Inside the dry, domed nose of an underwater vehicle a small camera tilts about a crosswise axis, and this part holds its servo and its far pivot. Measure from the axis, x forward and y to the servo's side. Behind it, at x = -27, is a ledge of 116 mm bore in a 132 mm recess, with four M3 screws on 62.5 mm radius. The tilting block is 32 mm wide, and its lead swings up and down behind it. The servo's body is 12.2 x 22.8 mm, from z = -16.7 to 6.1; its ears rest at y = 28.5 with screws at z = -19.2 and 8.6, and its lead runs back at y = 43, z = 16. On the other side a shoulder screw, 4 mm thick and 6 mm long, turns with the block. The servo stalls at 0.18 N m.

The loads are small: 0.18 N m over screws 27.8 mm apart is 6.5 N each. What matters is holding two pivots in line, so I make plate and both cheeks in one piece. At three vehicles a year that is a print, and ASA stands a hull left in the sun better than PLA.

The plate is 131.4 mm across and 3 mm thick, and it drops into the 132 mm recess. A window of 30 x 84 mm lets the camera's lead swing through, and a 10 mm hole passes the servo's.

The servo cheek is 7 mm thick, to give its tapping screws depth. Its notch, 23.4 mm high, is open at the front, so the servo slides in with the tilting block already attached. The pivot cheek is 5 mm thick and starts 0.5 mm from the block; under a 6 mm shoulder that leaves 0.5 mm free on either side of it, so the screw can be tightened without locking the tilt.

It prints on the plate's back, with the cheeks upright and the notch open at the top.

The part in build123d (millimetres):

```python
"""Camera carrier. A round plate with two cheeks; the origin is the tilt axis at the dome's centre."""

import math
from build123d import *

CLEARANCE = {3: 3.4, 4: 4.5, 5: 5.5, 6: 6.6}  # ISO 273 medium
DOME_X = 25
BOW_SHOULDER = -2
BEZEL_D = 131.4
CARRIER_T, BEZEL_SCREW_R, BEZEL_ANGLES = 3, 62.5, (0, 90, 180, 270)
CRADLE_W = 32
SERVO_HOLES = (-19.2, 8.6)
SERVO_Y, SERVO_EAR, CHEEK_T, SERVO_LEAD = 31, 2.5, 7, (43, 16)


def polar(r, angle, centre=(0, 0)):
    return centre[0] + r * math.cos(math.radians(angle)), centre[1] + r * math.sin(math.radians(angle))


back, servo_cheek, pivot_cheek = BOW_SHOULDER - DOME_X, SERVO_Y - SERVO_EAR, -CRADLE_W / 2 - 0.5
with BuildPart() as carrier:
    with BuildSketch(Plane.YZ.offset(back)):
        Circle(BEZEL_D / 2)
        RectangleRounded(CRADLE_W - 2, 84, 8, mode=Mode.SUBTRACT)  # the camera's lead swings here
        with Locations(SERVO_LEAD):
            Circle(5, mode=Mode.SUBTRACT)
        with Locations(*[polar(BEZEL_SCREW_R, a) for a in BEZEL_ANGLES]):
            Circle(CLEARANCE[3] / 2, mode=Mode.SUBTRACT)
    extrude(amount=CARRIER_T)
    with BuildSketch(Plane.XZ.offset(-servo_cheek)):
        Polygon((back + 1, -30), (5, -24), (5, -17), (-6.4, -17), (-6.4, 6.4), (5, 6.4), (5, 13.5), (back + 1, 20), align=None)
        with Locations(*[(0, z) for z in SERVO_HOLES]):
            Circle(0.85, mode=Mode.SUBTRACT)
    extrude(amount=CHEEK_T)
    with BuildSketch(Plane.XZ.offset(-pivot_cheek)):
        Polygon((back + 1, -16), (0, -7), (0, 7), (back + 1, 16), align=None)
        Circle(7)
        Circle(2.2, mode=Mode.SUBTRACT)
    extrude(amount=5)  # under the pivot screw's shoulder of 6

result = carrier.part
```
